Motor leads and an earth wire pass from a finned motor frame up into a control box. This part closes the gap between them against steel dust.

- The frame has a flat, 24 mm wide. The box's steel bottom plate lies 8 mm above it, held down by screws elsewhere.
- Six insulated leads come up through a 14 mm hole in the frame. They run inside a plastic bush of 13.8 mm outside diameter, which this part should grip.
- 20 mm further along the flat, an M4 screw holds a ring terminal. The screw head is 8 mm across. The terminal and its wire lie along the flat, away from the leads, and the wire rises 39 mm from the lead hole's centre.
- Rails beside the flat stand 36 mm apart.
- The frame gets warm, up to about 80 °C, and may be oily.
- 1,500 a year.

A flat gasket between frame and plate needs no fixing of its own: the plate's screws squeeze it. I make it 10 mm thick for the 8 mm gap, so it is compressed by a fifth and follows small errors in both faces. NBR stands the oil and the warmth.

The outline is a slot shape, 60 x 24 mm. It fills the width of the flat and leaves 6 mm to each rail for the rubber to bulge.

A round 13 mm hole grips the 13.8 mm bush. A separate slot, 13 mm wide and 29 mm long, surrounds the earth screw, its terminal and the rising wire. The 7 mm web between the two openings keeps the leads away from the screw. The walls beside them are 5.5 mm thick, enough to stand upright when squeezed.

Every edge is square to the sheet, so one simple cutting die makes the part in a stroke.

The part in CadQuery (millimetres):

```python
"""Lead seal."""

import cadquery as cq

LEAD_AT = 72
EARTH_AT = 92
EARTH_TO = 108
SEAL_D = 24
SEAL_T = 10
SEAL_HOLE = 13

result = (
    cq.Workplane("XY")
    .moveTo((EARTH_TO - LEAD_AT) / 2, 0)
    .slot2D(EARTH_TO - LEAD_AT + SEAL_D, SEAL_D)
    .moveTo(0, 0)
    .circle(SEAL_HOLE / 2)
    .moveTo((EARTH_AT + EARTH_TO) / 2 - LEAD_AT, 0)
    .slot2D(EARTH_TO - EARTH_AT + SEAL_HOLE, SEAL_HOLE)
    .extrude(SEAL_T)
)
```
